Air blows hot spare solder out of a soldering machine through a tube, and this housing catches it above a removable drawer. It stands on a flat base. The tube is 30 mm across and enters the front, 87 mm above the base and 18 mm left of the housing's middle. A separate plate, 76 wide and reaching 109 mm above the base, is welded on to close the back. An extractor draws the air and fume out through a second 30 mm tube in that plate, 87 mm above the base and 16 mm right of the middle. The drawer is 75 long, 45.2 front to back and 32 high, lies on the base and pulls out to the left. Flux fume and drops of molten solder are the only load. 300 are needed a year, without press tools.

Hot flux and solder call for stainless steel, and 1 mm of 304 is easy to fold and TIG weld. The housing is one laser-cut blank: a front with a right side, a left side and a roof folded back from it. The bottom is left open, because the drawer lies there.

Outside it is 76 wide and 109 high, which puts the roof's inside 6 mm above the tube. The folds run 47 mm back and meet the rear plate, leaving 46 mm inside for the 45.2 mm drawer.

The left side stops 32.4 mm above the base, so the drawer slides out beneath it with 0.4 to spare. The folded legs widen towards each other and leave 0.4 mm both sideways and in height at the corners. That makes the seams 0.57 mm across, narrow enough to weld with a 1 mm filler rod. The tube's hole is 30.2.

The model, in FreeCAD:

```python
"""Dross box. A tray on its edge, with y = 0 at the back of the rear plate; its left side ends above the drawer."""

import math

import FreeCAD as App
import Part
from FreeCAD import Vector

BASE_T = 12
FOOT_H = 15
DECK = FOOT_H + BASE_T
IRON_X = -100
PIPE_D = 30
PIPE_Z = 114
PIPE_PLAY = 0.2
BOX_X, BOX_W, BOX_D, BOX_H, BOX_T, BOX_SEAM = -82, 76, 48, 109, 1, 0.4
DRAWER_H = 32
DRAWER_PLAY = 0.4
UP = Vector(0, 0, 1)
LEFT = Vector(-1, 0, 0)
RIGHT = Vector(1, 0, 0)
BACK = Vector(0, 1, 0)


def both(size):
    return -size / 2, size / 2


def flange(start, end, onward, inward, length, t, r, wider):
    """A square bend and its leg, from an edge of the sheet's outer face; length is over the outside, and a wider leg closes a corner."""
    along = (end - start).normalize()

    def point(u, v):
        return start + onward * u + inward * v

    def arc(radius):
        k = radius * math.sqrt(0.5)
        return Part.Arc(point(0, r + t - radius), point(k, r + t - k), point(radius, r + t)).toShape()

    legs = Part.makePolygon([point(r + t, r + t), point(r + t, length), point(r, length), point(r, r + t)])
    edge = Part.LineSegment(point(0, t), point(0, 0)).toShape()
    section = Part.Face(Part.Wire([arc(r + t)] + legs.Edges + [arc(r), edge]))
    bend = section.extrude(end - start)

    corners = [point(r, r + 2 * t), point(r + t, r + 2 * t), point(r + t, length), point(r, length)]
    leg = Part.Face(Part.makePolygon(corners + corners[:1]))
    leg.translate(along * -wider)
    return bend.fuse(leg.extrude(end - start + along * (2 * wider)))


BOX_FOLD, BOX_LAP = 2 * BOX_T, BOX_T - BOX_SEAM

(left, right), top, front = both(BOX_W - 2 * BOX_FOLD), BOX_H - BOX_FOLD, -BOX_D
box = Part.makeBox(right - left, BOX_T, top, Vector(left, front, 0))
for start, end, onward in (
    ((right, BOX_LAP), (right, top), RIGHT),
    ((left, top), (right, top), UP),
    ((left, DRAWER_H + DRAWER_PLAY + BOX_LAP), (left, top), LEFT),
):
    start, end = [Vector(x, front, z) for x, z in (start, end)]
    box = box.fuse(flange(start, end, onward, BACK, BOX_D - BOX_T, BOX_T, BOX_T, BOX_LAP))
box = box.cut(Part.makeCylinder((PIPE_D + PIPE_PLAY) / 2, BOX_T, Vector(IRON_X - BOX_X, front, PIPE_Z - DECK), BACK))

result = box.removeSplitter()
Part.show(result)
```
